This piece carries the fan motor of a wall-climbing toy car and encloses the impeller, so that no finger or lead reaches it. Heights are from the wall. The motor's can, 8.1 mm across and 16.7 long, stands shaft down on the fan's axis with its front face at 15.3. The impeller below is 24 mm across, with its top at 13.8, and turns at 34,000 rpm; torque reaches 2.7 mNm. A ring with its top at 9.5 and radius 14.3 lies underneath. Two posts, 3.4 mm across and 16.2 mm to either side, end at 10.3 and are cored for 1.7 mm tapping screws; the chassis walls stand at 18.95 mm. About 1 l/s of air must leave upward and cool the can, which may reach 75 °C. The motor must stay put in a fall from a ceiling. Yearly need: 200,000.

Nylon suits both the hot can and the arms that must spring, and moulding makes cup, motor seat and clips in one piece. The cup has a 0.7 mm wall and an inside radius of 13.6, which leaves 1.6 mm round the impeller. Its roof rises to a collar of radius 7.5, so all the air leaves between collar and can. Less ribs and arms, that is about 110 mm², or 9 m/s at 1 l/s.

The motor stands on a seat 1 mm thick, whose underside clears the impeller by 0.5 mm. Four upright ribs grip the can at 7.85 mm, so it can't turn, and also straighten the swirl. Two arms hook over its far end. They bend 0.75 mm over a free length of 17 mm, a strain of about 0.4%. Slots under the hooks let the mould's steel pass, so no slide is needed. Two ears sit over the posts, with 1 mm of floor under each screw head.

CAD program (build123d, mm):

```python
"""Fan holder. A closed cup over the impeller. All the air goes in under its roof and up between collar and motor, and so cools the motor."""

import math
from build123d import *

NYLON_WALL = 0.7
DRAFT = 0.6  # degrees
LEAD = 0.3  # lead-in chamfers
SCREW_CLEAR = 1.9
SCREW_WEB = 1
BOSS_D = 3.4
FAN_POST_X, FAN_POST_TOP, EAR_D = 16.2, 10.3, 5.2
SHROUD_R, COLLAR_R, COLLAR_TOP = 13.6, 7.5, 22  # inside the holder: round the impeller, and round the motor, where the air leaves
SHROUD_TOP, COLLAR_Z = 15.4, 17  # its roof rises from the one to the other
RING_TOP = 9.5
RING_R = SHROUD_R + NYLON_WALL
IMPELLER_TOP = 13.8
FAN_GAP = 0.5
FAN_MOTOR_D = 8.1
FAN_MOTOR_L = 16.7
HOLDER_Z, MOTOR_SEAT = IMPELLER_TOP + FAN_GAP, (2, 5.4)  # underside and radii of the motor's seat
FAN_MOTOR_Z = HOLDER_Z + 1
GUIDE_ANGLES, GUIDE_T = (55, 125, 235, 305), 0.8  # ribs that take the swirl out of the air and grip the motor
GUIDE_GRIP = 0.25  # the ribs stand this much closer than the can is wide, and the collar gives: they hold the thinnest can in damp, warm nylon
HOOK_W, HOOK_T, HOOK_BARB, HOOK_PLAY = 2.4, 1, 0.75, 0.2  # two arms snap over the motor's end
RUNNING = 0.1


def across(y):
    """The upright plane across the car at y."""
    return Plane((0, y, 0), x_dir=(1, 0, 0), z_dir=(0, -1, 0))


def trimmed(solid, trims, wall=0):
    """What lies behind the trims, each moved in by wall."""
    for point, outward in trims:
        solid = solid.split(Plane(point, z_dir=outward).offset(-wall), keep=Keep.BOTTOM)
    return solid


def block(corners, depth, wall=0, trims=()):
    """A flat top whose sides lean out as they go down by depth (up, if it is negative). With wall, the room inside it."""
    points = [Vector(corner[:3]) for corner in corners]
    middle = sum(points, Vector()) / len(points)
    edges = list(zip(points, points[1:] + points[:1]))
    up = Vector(0, 0, math.copysign(1, depth))
    top = sum(((a - middle).cross(b - middle) for a, b in edges), Vector())
    sense = math.copysign(1, top.dot(up))
    faces = [(middle, top * sense), (middle - Vector(0, 0, depth), -up)]
    for (a, b), (*_, lean) in zip(edges, corners):
        fall = (b - a).cross(up).normalized() * sense * math.tan(math.radians(lean)) - up
        faces.append((a, fall.cross(b - a) * sense))
    return trimmed(Solid.make_box(300, 300, 300, Plane((-150, -150, -150))), [*faces, *trims], wall)


def prism(plane, outline, length, draft=DRAFT):
    """A polygon drawn out from its plane, narrowing by its draft."""
    with BuildPart() as drawn:
        with BuildSketch(plane) as section:
            Polygon(*outline, align=None)
        extrude(section.sketch, length, dir=plane.z_dir, taper=draft)
    return drawn.solid()


def oblong(u0, u1, v0, v1):
    """The corners of a rectangle, anticlockwise."""
    (u0, u1), (v0, v1) = sorted((u0, u1)), sorted((v0, v1))
    return [(u0, v0), (u1, v0), (u1, v1), (u0, v1)]


def rod(start, way, length, d, draft=DRAFT):
    """A round boss or core pin that is d across at its start and widens by its draft."""
    plane, grow = Plane(start, z_dir=way), length * math.tan(math.radians(draft))
    return Solid.make_cone(d / 2, d / 2 + grow, length, plane) if draft else Solid.make_cylinder(d / 2, length, plane)


def lathe(outline):
    """A body turned about z from its half section: radius, z."""
    with BuildPart() as body:
        with BuildSketch(Plane.XZ) as section:
            Polygon(*outline, align=None)
        revolve(section.sketch, Axis.Z)
    return body.solid()


def slope(height):
    """How far a wall of this height leans by its draft."""
    return height * math.tan(math.radians(DRAFT))


HOOK_X, HOOK_Z = FAN_MOTOR_D / 2 + RUNNING, FAN_MOTOR_Z + FAN_MOTOR_L + HOOK_PLAY  # the corner under each hook


def hook_window():
    """The slot from under the hooks down through the holder's floor."""
    return block([(x, y, HOOK_Z, DRAFT) for x, y in oblong(-HOOK_X, HOOK_X, -HOOK_W / 2 - RUNNING, HOOK_W / 2 + RUNNING)], HOOK_Z - HOLDER_Z)


def motor_hook():
    """An arm beside the fan motor, with a barb over its end and a ramp that lets the motor in."""
    tip, height = FAN_MOTOR_D / 2 - HOOK_BARB, 2
    arm = block([(x, y, HOOK_Z + height, DRAFT) for x, y in oblong(tip, HOOK_X + HOOK_T, -HOOK_W / 2, HOOK_W / 2)], HOOK_Z + height - HOLDER_Z)
    return trimmed(arm, [((tip, 0, HOOK_Z + 0.5), (-1.5, 0, 1))])


def shroud_room():
    """The pocket that the impeller runs in, up to the roof."""
    return lathe([(0, RING_TOP), (SHROUD_R, RING_TOP), (SHROUD_R - slope(SHROUD_TOP - RING_TOP), SHROUD_TOP), (COLLAR_R, COLLAR_Z), (0, COLLAR_Z)])


def guide_rib(grips):
    """A rib along x under the roof, from the shroud to the motor's seat. One that grips goes on up between collar and motor."""
    can, half = (FAN_MOTOR_D - GUIDE_GRIP) / 2, GUIDE_T / 2
    section = [(HOOK_X + HOOK_T, HOLDER_Z), (RING_R - 0.4, HOLDER_Z), (RING_R - 0.4, SHROUD_TOP + 0.2), (COLLAR_R, COLLAR_Z + 0.2), (HOOK_X + HOOK_T, FAN_MOTOR_Z)]
    with BuildPart() as rib:
        add(prism(across(half), section, GUIDE_T, 0))
        if grips:
            upright = prism(Plane.XY.offset(HOLDER_Z), oblong(can - 1, COLLAR_R + 0.4, -half - 0.05, half + 0.05), COLLAR_TOP - HOLDER_Z)
            add(upright - lathe([(0, HOLDER_Z), (can, HOLDER_Z), (can, COLLAR_TOP - 3 * LEAD), (can + LEAD, COLLAR_TOP), (0, COLLAR_TOP)]))
    return rib.solid()


lean, flare, web = slope(SHROUD_TOP - RING_TOP), slope(COLLAR_TOP - COLLAR_Z), FAN_POST_TOP + SCREW_WEB
with BuildPart() as holder:
    add(lathe([(COLLAR_R, RING_TOP), (RING_R, RING_TOP), (RING_R - lean, SHROUD_TOP + NYLON_WALL - 0.15), (COLLAR_R + NYLON_WALL + 2 * flare, COLLAR_Z + NYLON_WALL - 0.2),
               (COLLAR_R + NYLON_WALL + flare, COLLAR_TOP), (COLLAR_R + flare, COLLAR_TOP), (COLLAR_R, COLLAR_Z)]))
    with BuildSketch(Plane.XY.offset(RING_TOP)):
        SlotCenterToCenter(2 * FAN_POST_X, EAR_D)
    extrude(amount=web - RING_TOP)
    add(shroud_room(), mode=Mode.SUBTRACT)
    with BuildSketch(Plane.XY.offset(HOLDER_Z)):
        Circle(MOTOR_SEAT[1])
        Circle(MOTOR_SEAT[0], mode=Mode.SUBTRACT)
    extrude(amount=FAN_MOTOR_Z - HOLDER_Z)
    add([guide_rib(True).rotate(Axis.Z, angle) for angle in GUIDE_ANGLES])
    add([part.rotate(Axis.Z, angle) for part in (motor_hook(), guide_rib(False)) for angle in (0, 180)])
    add(hook_window(), mode=Mode.SUBTRACT)
    for x in (-FAN_POST_X, FAN_POST_X):
        add([rod((x, 0, FAN_POST_TOP), (0, 0, 1), SCREW_WEB, SCREW_CLEAR, 0), rod((x, 0, FAN_POST_TOP), (0, 0, -1), 1, BOSS_D + RUNNING, 8)], mode=Mode.SUBTRACT)

result = holder.part
```
